This part closes the underside of a waterproof servo, 40 × 20 mm in plan. All heights are from the servo's base and x from its centre.

The metal case above it starts at 4.5, with an opening of 37.9 × 17.9 mm, corner radius 1.55. A ring of 0.5 mm cord lies in a gland at that mouth and needs backing from inside. A motor's can, 16 mm across, comes down to 3 at x = -10.2, and its tags to 1.5. The circuit board's underside is at 7.5; a foam pad, 7 × 8 × 9 mm when free, must push it up at x = 3.

Four 1.7 mm screws enter from below at x = ±17.4, y = ±7.4. Their heads are 3.2 mm across and 1.4 high, each with an O-ring of 0.4 mm cord, and may stand up to 1 mm below the base. A flat three-wire lead, 4.5 × 1.5 mm, leaves at the +x end at height 2.4 in a rubber grommet that takes a 20 N tug. Build rate: 20,000 a year.

A shallow tray with a lip, a notch and four screw seats is a simple moulding. PA6-GF30 keeps it flat between the screws. The mould parts at the joint face.

The floor is 1 mm, which clears the motor's tags by 0.5 and squeezes the foam from 9 to 6.5 mm. A lip rises to 5.9, 1.4 mm into the case with 0.05 clearance a side, and backs the seal all round except at the cable notch, where the grommet must do so. Beside the screws it is thin, so there it stops at 5.1, but for a rim 0.4 mm thick on their inner side, which runs on to 5.9 and touches nothing. A 16.25 mm relief clears the motor.

The cable notch is 5.9 mm wide at its foot, in a wall 2 mm thick. The grommet is squeezed between its sides, and its flange can pull against the wall's inner face.

The corners are stepped up by 0.8 mm for the screw heads, which therefore still stand 0.6 mm proud. Glands 2.7 across and 0.3 deep squeeze their O-rings by 25%.

The part in FreeCAD (millimetres):

```python
"""Bottom cover."""

import math
import FreeCAD as App
import Part
from FreeCAD import Vector

LENGTH = 40
WIDTH = 20
CORNER_R = 1.5
CASE_Z0 = 4.5
DRAFT, CORE_DRAFT = 1, 0.6
FIT = 0.05  # a side, round the lip
ROOT_R = 0.3  # inside corners of the mouldings
CENTRE_X = -1.2
SCREW_X, SCREW_Y = 17.4, 7.4  # long screws, which pass inside the case seals
SCREW_HOLE = 1.9
SIDES = (1, -1)
CORNERS = [(i * SCREW_X, j * SCREW_Y) for i in SIDES for j in SIDES]
GEAR_MODULE = 0.3
SMALL_PINION_TEETH, LARGE_WHEEL_TEETH = 10, 50  # two gears of the servo, whose centre distance places the motor
MOTOR_X = CENTRE_X - GEAR_MODULE * (SMALL_PINION_TEETH + LARGE_WHEEL_TEETH) / 2
POST_R = 1.5
REBATE_WALL = 1.05
REBATE_L, REBATE_W = LENGTH - 2 * REBATE_WALL, WIDTH - 2 * REBATE_WALL
REBATE_R = REBATE_W / 2 - SCREW_Y
LEDGE_Z = 8.5
SPIGOT_L, SPIGOT_W, SPIGOT_R = REBATE_L - 2 * FIT, REBATE_W - 2 * FIT, REBATE_R - FIT
RIM_T = 0.9
MOTOR_D = 16
BASE_R, STEP_Z, STEP_X, STEP_Y = 0.7, 0.8, 15.3, 5.3  # the screw heads lie in stepped corners
FLOOR_T, LIP_Z, CORNER_LIP_Z, LIP_LEAD = 1, 5.9, 5.1, 0.2
SCREW_GLAND_D = 2.7
SCREW_GLAND_H = 0.3
BOARD_T = 1
BOARD_Z = LEDGE_Z - BOARD_T
NECK_W = 5.9


def rounded_rectangle(length, width, r, z, x=0, y=0):
    """A wire at height z, centred on x, y."""
    dx, dy = length / 2 - r, width / 2 - r
    arcs = [
        Part.makeCircle(r, Vector(x + i * dx, y + j * dy, z), Vector(0, 0, 1), a, a + 90)
        for i, j, a in ((1, 1, 0), (-1, 1, 90), (-1, -1, 180), (1, -1, 270))
    ]
    edges = []
    for k, arc in enumerate(arcs):
        before = arcs[k - 1]
        start = before.valueAt(before.LastParameter)
        edges += [Part.makeLine(start, arc.valueAt(arc.FirstParameter)), arc]
    return Part.Wire(edges)


def notched_outline(z, inset=0.0):
    """The spigot's outline drawn in by inset, with its corners notched round the long screws."""
    notch_r = SCREW_HOLE / 2 + FIT + inset
    mid = notch_r * math.sqrt(0.5)
    quarter = [
        (SPIGOT_L / 2 - inset, SCREW_Y - notch_r),
        (SCREW_X, SCREW_Y - notch_r),
        (SCREW_X - mid, SCREW_Y - mid),
        (SCREW_X - notch_r, SCREW_Y),
        (SCREW_X - notch_r, SPIGOT_W / 2 - inset),
    ]
    notches = []
    for i, j in ((1, 1), (-1, 1), (-1, -1), (1, -1)):
        points = [Vector(i * x, j * y, z) for x, y in quarter]
        if i * j < 0:
            points.reverse()
        notches.append(points)
    edges = []
    for k, p in enumerate(notches):
        edges += [
            Part.makeLine(notches[k - 1][-1], p[0]),
            Part.makeLine(p[0], p[1]),
            Part.Arc(p[1], p[2], p[3]).toShape(),
            Part.makeLine(p[3], p[4]),
        ]
    return Part.Wire(edges)


def prism(wire, height):
    return Part.Face(wire).extrude(Vector(0, 0, height))


def drafted_pin(x, y, z0, z1, d):
    """The room that a core pin leaves: d across at z0, and narrowing toward z1."""
    tip_r = d / 2 - abs(z1 - z0) * math.tan(math.radians(CORE_DRAFT))
    return Part.makeCone(d / 2, tip_r, abs(z1 - z0), Vector(x, y, z0), Vector(0, 0, z1 - z0))


inset = CASE_Z0 * math.tan(math.radians(DRAFT))
cover = Part.makeLoft([
    rounded_rectangle(LENGTH - 2 * inset, WIDTH - 2 * inset, CORNER_R - inset, 0),
    rounded_rectangle(LENGTH, WIDTH, CORNER_R, CASE_Z0),
], True, True)
cover = cover.makeFillet(BASE_R, [e for e in cover.Edges if e.CenterOfMass.z < 0.01])

# stepped corners
inset = STEP_Z * math.tan(math.radians(5))
step_r = SCREW_X - STEP_X - 0.1
for i in SIDES:
    for j in SIDES:
        x, y = i * (STEP_X + 5), j * (STEP_Y + 5)
        cover = cover.cut(Part.makeLoft([
            rounded_rectangle(10, 10, step_r, 0, x, y),
            rounded_rectangle(10 - 2 * inset, 10 - 2 * inset, step_r - inset, STEP_Z, x, y),
        ], True, True))

# lip, which backs the seal
# It fits a rebate of the middle case. It runs outside the long screws, and backs the seal all round.
lip = prism(rounded_rectangle(SPIGOT_L, SPIGOT_W, SPIGOT_R, CASE_Z0), LIP_Z - CASE_Z0)
lip = lip.makeChamfer(LIP_LEAD, [e for e in lip.Edges if e.CenterOfMass.z > LIP_Z - 0.01])
cover = cover.fuse(lip).removeSplitter()

# where it is thin, round the screws, it is low
for x, y in CORNERS:
    post = rounded_rectangle(2 + 2 * POST_R, 2 + 2 * POST_R, POST_R, CORNER_LIP_Z,
                             x + math.copysign(1, x), y + math.copysign(1, y))
    cover = cover.cut(prism(post, LIP_Z - CORNER_LIP_Z))

# tray
tray = prism(notched_outline(FLOOR_T, RIM_T + 0.1), STEP_Z + 0.8)
for i in SIDES:
    for j in SIDES:
        corner = rounded_rectangle(10, 10, SCREW_X - STEP_X + RIM_T - 0.1, FLOOR_T,
                                   i * (STEP_X + 5 - RIM_T), j * (STEP_Y + 5 - RIM_T))
        tray = tray.cut(prism(corner, STEP_Z + 0.8))
tray = tray.makeFillet(ROOT_R, [e for e in tray.Edges if e.CenterOfMass.z < FLOOR_T + 0.01])
cover = cover.cut(tray)

tray_top = FLOOR_T + STEP_Z + 0.8
inset = (BOARD_Z - tray_top) * math.tan(math.radians(CORE_DRAFT))
cover = cover.cut(Part.makeLoft([
    notched_outline(tray_top, RIM_T + inset),
    notched_outline(BOARD_Z, RIM_T),
], True, True))
cover = cover.cut(drafted_pin(MOTOR_X, 0, LIP_Z, tray_top, MOTOR_D + 0.25))  # clears the motor

# cable notch
notch_x = SPIGOT_L / 2 - 2
top_y = NECK_W / 2
bottom_y = top_y - BOARD_Z * math.tan(math.radians(DRAFT))
neck = Part.makePolygon([
    Vector(notch_x, -bottom_y, FLOOR_T),
    Vector(notch_x, bottom_y, FLOOR_T),
    Vector(notch_x, top_y, FLOOR_T + BOARD_Z),
    Vector(notch_x, -top_y, FLOOR_T + BOARD_Z),
    Vector(notch_x, -bottom_y, FLOOR_T),
])
cover = cover.cut(Part.Face(neck).extrude(Vector(4, 0, 0)))

for x, y in CORNERS:
    cover = cover.cut(drafted_pin(x, y, CORNER_LIP_Z, STEP_Z, SCREW_HOLE))
    # glands of the screw seals
    cover = cover.cut(Part.makeCylinder(SCREW_GLAND_D / 2, SCREW_GLAND_H, Vector(x, y, STEP_Z)))

result = cover.removeSplitter()
Part.show(result)
```
